- This part closes the underside of a small servo, carries its circuit board and takes the heads of the screws that clamp the case.
- Datum: centre of outline, z = 0 at the servo's base, up positive, mm.
- Case above: outline 40.3x20.1, seam at z 6.3, lip 39.0x18.8 reaching down to z 5.5, but cut away up to the seam for a width of 5.6 at the lead.
- Four 2x32 screws at (±17.7, ±7.6), tips at z 33.8; heads 3.8 across, 1.7 high, and nothing may stand below z 0.
- Board: 16.6 wide, x −17.2 to 18.2, 1 thick, underside at z 2.9, corners notched from 2.5 inside each screw outward; soldered motor tags reach down to z 2.1.
- Lead: a rubber grommet in the end wall at x −20.15, centred on z 4.95. Its neck is 5.9 wide, 3.0 high and 1.45 long, and must be squeezed by 0.3.
- Dry use, −15 to 70 °C. 50,000 a year.

A shallow tray does all of this, moulded in glass-filled PA6 so that the screw seats don't sink at 70 °C.

The screw length puts the head seats at z 1.8. I cut the corners away up to that height, 2.3 mm round each screw, so a 3.8 mm head has 0.4 mm of room and stays above the base. The cuts run out past the corners, so the mould forms them with a straight pull. The rest of the bottom edge is bevelled.

The floor is 1.2 mm thick, which leaves 0.9 mm under the motor tags. Four ledges, each 1 mm wide, rise from it to z 2.9 and reach about 0.8 mm under the board's long edges, so the middle stays free for solder.

A notch 5.6 mm wide, open at the rim, lets the grommet drop in with its lead. Its floor is at z 3.6, so it closes 2.7 mm high against the case above and squeezes the neck by 0.3 mm both ways. A rebate takes the case's lip.

The part in CadQuery (millimetres):

```python
"""Bottom cover."""

import math
import cadquery as cq

CASE_L = 40.3
CASE_W = 20.1
CORNER_R = 1.3
LOWER_SEAM = 6.3
BEVEL_W, BEVEL_H = 0.9, 1.8
DRAFT = 1.0
DEEP_DRAFT = 0.6
WALL = 1.2
MID_WALL = 1.35
SKIRT = 0.6
LAP_H = 0.8
SEAM_GAP = 0.05
SCREW_X = 17.7
SCREW_Y = 7.6
SCREW_HOLE = 2.2
COLUMN_R, HEAD_ROOM_R = 2.0, 2.3
LEDGE_XS, LEDGE_W, LEDGE_REACH = (-13.0, 13.0), 1.0, 1.4
INSIDE_R = 0.25
EDGE = 0.1
BOARD_Z = 2.9
LEAD_Z = 4.95
NOTCH_W = 5.6
NOTCH_H = 2.7
CORNERS = [(sx * SCREW_X, sy * SCREW_Y) for sx in (-1, 1) for sy in (-1, 1)]


def lean(height, angle=DEEP_DRAFT):
    return height * math.tan(math.radians(angle))


def drafted(sketch, start, end, angle=DRAFT):
    """The sketch at height start, carried up or down to height end, with its sides leaning in by the draft."""
    return cq.Workplane("XY", origin=(0, 0, start)).placeSketch(sketch).extrude(end - start, taper=angle)


def case_outline(inset=0.0):
    return (
        cq.Sketch()
        .rect(CASE_L - 2 * inset, CASE_W - 2 * inset)
        .vertices()
        .fillet(max(CORNER_R - inset, 0.4))
        .reset()
    )


def corner_patches(reach):
    """Four patches that run from reach inside each case screw out past the corner."""
    return (
        cq.Sketch()
        .push([(x + math.copysign(2, x), y + math.copysign(2, y)) for x, y in CORNERS])
        .rect(2 * reach + 4, 2 * reach + 4)
        .reset()
        .vertices()
        .fillet(reach)
        .reset()
    )


def room_outline(wall, column_r=COLUMN_R):
    """The inside of a case part, with a screw column in each corner."""
    x, y = CASE_L / 2 - wall, CASE_W / 2 - wall
    cx, cy = SCREW_X - column_r, SCREW_Y - column_r
    points = [
        (x, -cy), (x, cy), (cx, cy), (cx, y), (-cx, y), (-cx, cy),
        (-x, cy), (-x, -cy), (-cx, -cy), (-cx, -y), (cx, -y), (cx, -cy),
    ]
    columns = cq.selectors.BoxSelector((-cx - 0.01, -cy - 0.01, -1), (cx + 0.01, cy + 0.01, 1))
    return (
        cq.Sketch()
        .polygon(points + points[:1])
        .vertices(">X or <X or >Y or <Y")
        .fillet(0.4)
        .reset()
        .vertices(columns)
        .fillet(column_r)
        .reset()
    )


rim, seat_z, head_roof = LOWER_SEAM - SEAM_GAP, LOWER_SEAM - LAP_H, BEVEL_H + 1.0

# the bevel's height is measured along the drafted side
bevel_z = (BEVEL_H - EDGE) * math.cos(math.radians(DRAFT))
bevel_angle = math.degrees(math.atan((BEVEL_W + lean(bevel_z, DRAFT)) / bevel_z))
cover = drafted(case_outline(), rim, bevel_z).union(
    drafted(case_outline(lean(rim - bevel_z, DRAFT)), bevel_z, 0, bevel_angle)
)

# the corners are cut away for the screw heads
cover = cover.cut(drafted(corner_patches(HEAD_ROOM_R), 0, BEVEL_H))

# rebate, board room and ledges
rebate = cq.Workplane("XY", origin=(0, 0, seat_z)).placeSketch(case_outline(SKIRT)).extrude(LAP_H)
board_room = drafted(room_outline(MID_WALL), seat_z, head_roof)
floor_room = (
    drafted(room_outline(MID_WALL + 0.2, HEAD_ROOM_R + 0.8), head_roof, WALL)
    .faces("<Z")
    .edges()
    .fillet(INSIDE_R)
)
cover = cover.cut(rebate).cut(board_room).cut(floor_room)

ledges = (
    cq.Sketch()
    .push([(x, side * (CASE_W / 2 - WALL - LEDGE_REACH / 2)) for x in LEDGE_XS for side in (-1, 1)])
    .rect(LEDGE_W, LEDGE_REACH)
    .reset()
)
cover = cover.union(drafted(ledges, WALL, BOARD_Z))

screw_hole = cq.Solid.makeCone(SCREW_HOLE / 2, SCREW_HOLE / 2 + lean(rim), rim)
cover = cover.cut(cq.Workplane("XY").pushPoints(CORNERS).eachpoint(lambda loc: screw_hole.moved(loc)))

# notch for the grommet's neck
notch = (
    cq.Workplane("XY")
    .box(2 * MID_WALL + 1, NOTCH_W, LOWER_SEAM, centered=(True, True, False))
    .translate((-CASE_L / 2, 0, LEAD_Z - NOTCH_H / 2))
)
cover = cover.cut(notch)

result = cover
```
